At the nose of a racing quadcopter, a small camera must survive crashes and look 45° up and forward. Datum: frame centre and the roof plate's upper face; nose toward −x.

- The 2 mm roof plate ends at x = −29.2 mm in two prongs, 14.4 mm apart inside and about 26 mm across outside.
- M3 screws at (−26, ±10) clamp the holder to it. Heads are 5.7 mm across, and 10 mm screws must still enter the posts below the plate by 5 mm.
- The camera body is 14 × 14 × 8 mm, without usable side screws; the lens extends 8 mm further. Its lead leaves at the back.
- Propellers of 64.75 mm radius turn about (−67.2, ±67.2), with blades up to z = −2. Keep 1 mm clear.
- The camera must come out without tools once the holder is off the frame.
- 500 a year.

The holder must grip without screws and absorb knocks, so I mould it in TPU, 95 Shore A. Its 13.8 mm square seat stretches 0.1 mm a side over the camera. The camera goes in from behind, over a ledge 0.5 mm high each side that closes behind the body and lets go by hand.

In front, a 16 mm bore forms a hood 9 mm deep. The lens reaches 8 mm out of the seat, so the soft rim stands 1 mm ahead of it and meets a wall or the ground first. A hood only 6 mm deep would leave the lens 2 mm out, where a hard frontal hit can reach it.

The feet are 2.4 mm thick, leaving 10 − 2.4 − 2 = 5.6 mm of screw in the posts. A 3.5 mm skirt wraps the plate's nose, so two screws are enough to locate it. The 6 mm head recesses open into the camera seat, where only a skin would remain.

The cheeks and front corners are cut back to about 66.2 mm from the rotor axes, 1.4 mm outside the blades.

CAD program (build123d, mm):

```python
"""Camera mount."""

import math
from build123d import *

M3_CLEAR = 3.2
BUTTON_HEAD_D = 5.7
ARM_T = 5.0
PLATE_T = 2.0
POST_L = 25.0
BATTERY_PAD_T = 3.0  # the frame's lowest layer; the levels below are counted from its underside
BOTTOM_Z = BATTERY_PAD_T
ARM_Z = BOTTOM_Z + PLATE_T
MIDDLE_Z = ARM_Z + ARM_T
DECK_Z = MIDDLE_Z + PLATE_T
TOP_Z = DECK_Z + POST_L
ROOF_Z = TOP_Z + PLATE_T
WHEELBASE = 190.0
ARM_ANGLE = 45
DIAGONAL = math.cos(math.radians(ARM_ANGLE))
MOTOR_XY = WHEELBASE / 2 * DIAGONAL
POST_X, POST_Y = 26.0, 10.0  # a 14 mm camera passes between the heads of the front screws
PROP_D, PROP_GAP = 129.5, 1.5  # 5.1 inch propeller
PROP_ROOM_R = PROP_D / 2 + PROP_GAP
PROP_TOP_Z = MIDDLE_Z + 27  # the blades on a 2207 motor at their highest
PROP_RUN_OUT, PROP_RUN_OUT_H = 3.6, 6.0  # the room narrows above them
TOP_HALF_W = 13.6
CAMERA_W, CAMERA_BODY_L = 14.0, 8.0  # 14 x 14 mm nano camera, 16 long with its lens
PRONG_R = 3.2  # round each front screw
NOSE_X, PRONG_INSIDE_Y = -POST_X - PRONG_R, CAMERA_W / 2 + 0.2  # the camera passes between the prongs
PRONG = [(-22, TOP_HALF_W, 8), (NOSE_X, POST_Y + PRONG_R - 0.2, PRONG_R), (NOSE_X, PRONG_INSIDE_Y, 2), (-24.5, PRONG_INSIDE_Y, 2)]
TILT = 45  # the camera's view, above the horizontal
FOOT_T = 2.4  # under the top screws
SOFT_PLAY = 0.3  # between a mount and what it must clear
SQUEEZE = 0.2  # a seat is this much under what it grips
HEAD_ROOM_D = BUTTON_HEAD_D + SOFT_PLAY
HOOD_MOUTH = (-40.92, 10.72)
HOOD_RINGS = [(0, 0, 9.7), (10, -0.5, 11), (17, -1, 10.9), (35, -2.4, 10.5)]  # depth, offset upward, radius
HOOD_BORE, HOOD_RIM_R = 16.0, 0.8
HOOD_DEPTH = 9.0  # the rim stands 1 mm ahead of the lens
CAMERA_SEAT, CAMERA_SEAT_R = CAMERA_W - SQUEEZE, 0.5  # the seat stretches over the camera's body and grips it
CAMERA_THROAT, CAMERA_RAMP = CAMERA_SEAT - 1.0, 1.0  # the camera is pushed in from behind, over a ledge that closes behind it
SEAT_MOUTH_X, SEAT_MOUTH_L = -37.5, 4.0  # blunts the edge where the seat opens underneath
RECESS_WINDOW_W = 3.5  # where a screw recess would leave only a skin to the camera, it opens into the seat
MOUNT_BACK_X, SKIRT_H = -22.0, 3.5
SADDLE_HALF_W, SADDLE_EAVE = 14.8, 0.9
SADDLE_KNEE_X, SADDLE_BLEND = -26.6, 3.0  # the corner ahead of the knee is cut back to clear the propeller
SADDLE = [(MOUNT_BACK_X, SADDLE_HALF_W, 2.5, 5.1), (SADDLE_KNEE_X, SADDLE_HALF_W, 4.5, 7.8), (-34, 9.6, 5.5, 9.4)]  # x, half width, ridge's half width, ridge's height
FRONT_POSTS, REAR_POSTS = ([(i * POST_X, -POST_Y), (i * POST_X, POST_Y)] for i in (-1, 1))


def mirrored_in_y(half):
    """A whole outline from the corners of its +y half."""
    return half + [(x, -y, r) for x, y, r in reversed(half) if y]


def outline(corners):
    """A polygon with each corner rounded to its own radius."""
    with BuildSketch(mode=Mode.PRIVATE) as sketch:
        Polygon(*[(x, y) for x, y, _ in corners], align=None)
        for x, y, radius in corners:
            if radius:
                fillet(sketch.vertices().sort_by_distance((x, y, 0))[0], radius)
    return sketch.sketch


def tilted(mouth, way, depth=0.0):
    """The plane across a tilted socket, depth below its mouth; way is -1 toward the nose. Its x points upward, its z out of the mouth."""
    c, s = math.cos(math.radians(TILT)), math.sin(math.radians(TILT))
    return Plane((mouth[0], 0, mouth[1]), x_dir=(-way * s, 0, c), z_dir=(way * c, 0, s)).offset(-depth)


def camera_seat():
    """The room for the camera's body, and the way into it over the ledge."""
    back = HOOD_DEPTH + CAMERA_BODY_L
    with BuildPart(mode=Mode.PRIVATE) as seat:
        with BuildSketch(tilted(HOOD_MOUTH, -1, HOOD_DEPTH)):
            RectangleRounded(CAMERA_SEAT, CAMERA_SEAT, CAMERA_SEAT_R)
        extrude(amount=-CAMERA_BODY_L)
        for depth, width in ((back, CAMERA_THROAT), (back + CAMERA_RAMP, CAMERA_THROAT), (back + 2 * CAMERA_RAMP, CAMERA_SEAT), (HOOD_RINGS[-1][0], CAMERA_SEAT)):
            with BuildSketch(tilted(HOOD_MOUTH, -1, depth)):
                RectangleRounded(width, width, CAMERA_SEAT_R)
        loft(ruled=True)
        with Locations((SEAT_MOUTH_X, 0, 0)):
            Box(SEAT_MOUTH_L, CAMERA_SEAT, SKIRT_H, align=(Align.MIN, Align.CENTER, Align.MAX))
    return seat.part


with BuildPart() as saddle:
    for x, half_w, ridge_w, ridge_h in SADDLE:
        with BuildSketch(Plane.YZ.offset(x)):
            Polygon((half_w, -SKIRT_H), (half_w, SADDLE_EAVE), (ridge_w, ridge_h), (-ridge_w, ridge_h), (-half_w, SADDLE_EAVE), (-half_w, -SKIRT_H), align=None)
    loft(ruled=True)
    knee = saddle.edges().filter_by_position(Axis.X, SADDLE_KNEE_X, SADDLE_KNEE_X)
    fillet(knee.filter_by(Axis.Y, reverse=True), SADDLE_BLEND)
with BuildPart() as mount:
    # The lens hood, on its saddle
    for depth, offset, radius in HOOD_RINGS:
        with BuildSketch(tilted(HOOD_MOUTH, -1, depth)), Locations((offset, 0)):
            Circle(radius)
    loft()
    fillet(mount.faces().sort_by(Axis.Z)[-1].edges(), HOOD_RIM_R)
    split(bisect_by=Plane.XY.offset(-SKIRT_H), keep=Keep.TOP)
    split(bisect_by=Plane.YZ.offset(MOUNT_BACK_X), keep=Keep.BOTTOM)
    # Its cheeks are relieved for the front propellers
    with Locations(*[(-MOTOR_XY, j * MOTOR_XY, PROP_TOP_Z - ROOF_Z) for j in (-1, 1)]):
        Cylinder(PROP_ROOM_R, SKIRT_H, align=(Align.CENTER, Align.CENTER, Align.MAX), mode=Mode.SUBTRACT)
        Cone(PROP_ROOM_R, PROP_ROOM_R - PROP_RUN_OUT, PROP_RUN_OUT_H, align=(Align.CENTER, Align.CENTER, Align.MIN), mode=Mode.SUBTRACT)
    add(saddle.part)
    with Locations(tilted(HOOD_MOUTH, -1)):
        Hole(HOOD_BORE / 2, HOOD_DEPTH)
    add(camera_seat(), mode=Mode.SUBTRACT)
    # The skirt sits round the top plate's nose
    extrude(outline(mirrored_in_y([(0, TOP_HALF_W, 0), *PRONG[:2]])), amount=SKIRT_H, dir=(0, 0, -1), mode=Mode.SUBTRACT)
    # Screw recesses and holes
    with BuildSketch(Plane.XY.offset(FOOT_T)):
        with Locations((-POST_X, 0)):
            Rectangle(RECESS_WINDOW_W, 2 * POST_Y)
            Rectangle(RECESS_WINDOW_W, CAMERA_THROAT, mode=Mode.SUBTRACT)
        with Locations(*FRONT_POSTS):
            Circle(HEAD_ROOM_D / 2)
    extrude(amount=HOOD_BORE, mode=Mode.SUBTRACT)
    with BuildSketch(), Locations(*FRONT_POSTS):
        Circle(M3_CLEAR / 2)
    extrude(amount=FOOT_T, mode=Mode.SUBTRACT)

result = mount.part
```
